Three concealed hinges carry an enclosure's door. This is the half fixed to the box, in an open gutter round its front. Positions are from the pin's axis.
- Gutter: floor 11.5 mm behind, box side 8.2 mm outwards, sealing lip 11.6 mm inwards. The lip's edge turns back over the gutter, to 5.8 mm inwards and 4.9 mm in front.
- Two M5 screws come through the floor from inside the box, 0.8 mm inwards and 52 mm apart. They reach 2.5 mm past it.
- Pin: 4.9 mm, with 76.4 mm between head and clip.
- The door's knuckle is 11 mm across and 23 mm long with its bushes, and needs 1.5 mm of end play.
- At 120° the door's edge must land flat on this part, 6.45 mm from the axis and 2.6 mm to one side of it.
- Loads: 395 N down, 165 N sideways. A 40 N push on the open door's edge gives 40 x 591 / 6.45 / 3 = 1,220 N at each stop.
- Wet and dusty.
- 60,000 a year.

The hinge half is also the door's stop, and the stop is the hard case. I make it from 2.5 mm S355, blanked, folded and curled, then zinc plated because the gutter gets wet.

The foot lies across the gutter's floor and reaches to the bend of the side wall, which takes the stop's thrust. Its two holes are tapped M5, so the screws go in from inside the box and can't be reached with the door shut. The holes start 1 mm from the bend, which would pull them oval if they were punched in the blank, so they are drilled and tapped after folding, from the floor's side. The tools have 3.9 mm to run out before they meet the knuckles.

From the foot an arm rises at the door's full swing of 120°, so the door's edge lands flat on it. At the gap for the door's knuckle, 51.5 mm of width remains. The stop bends it there with 1,220 x 6 / (51.5 x 2.5² / 6) = 136 MPa.

The arm ends in two knuckles with a 5.2 mm bore, over a length of 76 mm. They curl through 280°, and the slot that stays open is narrower than the pin. The gap between them is 24.5 mm: 23 mm of door knuckle and 1.5 mm of play.

The model, in CadQuery:

```python
"""Body leaf. Its toe stands over the side wall, which takes the thrust of the open door's stop."""

from math import cos, radians, sin, tan
import cadquery as cq

DEPTH = 250
BACK = 227
SCREW = 5
DOOR_W = 598
CHAMFER = 10
CHAMFER_ANGLE = 40
DOOR_T = 1.5
FRONT = BACK - DEPTH
SWING = 120
BORE = 5.2
LEAF_T = 2.5
CURL = 280
TOE_X = 298.5
HINGE_L, KNUCKLE, END_PLAY, KNUCKLE_ROOM = 76, 22, 1.5, 12
BUSH_D = 6
BUSH_FLANGE = (10, 0.5)
SEAT_X = 291
SEAT_PITCH = 52
PIN_X = DOOR_W / 2 - DOOR_T - LEAF_T - BUSH_D / 2 - 0.2
PIN_Y = (FRONT + (PIN_X - DOOR_W / 2 + CHAMFER) * tan(radians(CHAMFER_ANGLE))
         + (DOOR_T + LEAF_T + BUSH_D / 2) / cos(radians(CHAMFER_ANGLE)))
LEAF_SPAN = KNUCKLE + 2 * BUSH_FLANGE[1] + END_PLAY
LEAF_SCREWS = [(SEAT_X - PIN_X, s * SEAT_PITCH / 2) for s in (-1, 1)]


def on_arc(centre, radius, angle):
    """Point at an angle on a circle."""
    return (centre[0] + radius * cos(radians(angle)), centre[1] + radius * sin(radians(angle)))


def body_leaf_section():
    """Section from the toe, along the gutter's floor, up the slanted arm and round the knuckle.

    The inside radius of the bend is one thickness."""
    foot = -LEAF_T / 2 - PIN_Y
    toe = TOE_X - PIN_X
    root = 90 + SWING  # where the arm meets the knuckle, as an angle round the pin
    end = root + CURL
    x, y = on_arc((0, 0), (BORE + LEAF_T) / 2, root)
    corner = x + (foot - y) / tan(radians(SWING))
    bend = (corner + 1.5 * LEAF_T * tan(radians(SWING / 2)), foot - 1.5 * LEAF_T)
    pin = (0, 0)
    inner, outer = BORE / 2, BORE / 2 + LEAF_T
    return (
        cq.Workplane("XY")
        .moveTo(toe, foot + LEAF_T / 2)
        .lineTo(*on_arc(bend, 2 * LEAF_T, 90))
        .threePointArc(on_arc(bend, 2 * LEAF_T, 90 + SWING / 2), on_arc(bend, 2 * LEAF_T, root))
        .lineTo(*on_arc(pin, outer, root))
        .threePointArc(on_arc(pin, outer, root + CURL / 2), on_arc(pin, outer, end))
        .lineTo(*on_arc(pin, inner, end))
        .threePointArc(on_arc(pin, inner, root + CURL / 2), on_arc(pin, inner, root))
        .lineTo(*on_arc(bend, LEAF_T, root))
        .threePointArc(on_arc(bend, LEAF_T, 90 + SWING / 2), on_arc(bend, LEAF_T, 90))
        .lineTo(toe, foot - LEAF_T / 2)
        .close()
    )


# room for the door leaf
room = (
    cq.Workplane("XY")
    .box(KNUCKLE_ROOM, KNUCKLE_ROOM, LEAF_SPAN)
    .edges("|Y")
    .fillet(LEAF_T / 2)
    .rotate((0, 0, 0), (0, 0, 1), SWING)
)

# tapped
screws = (
    cq.Workplane("XZ", origin=(0, -PIN_Y, 0))
    .pushPoints(LEAF_SCREWS)
    .circle(SCREW / 2)
    .extrude(LEAF_T)
)

result = body_leaf_section().extrude(HINGE_L / 2, both=True).cut(room).cut(screws)
```
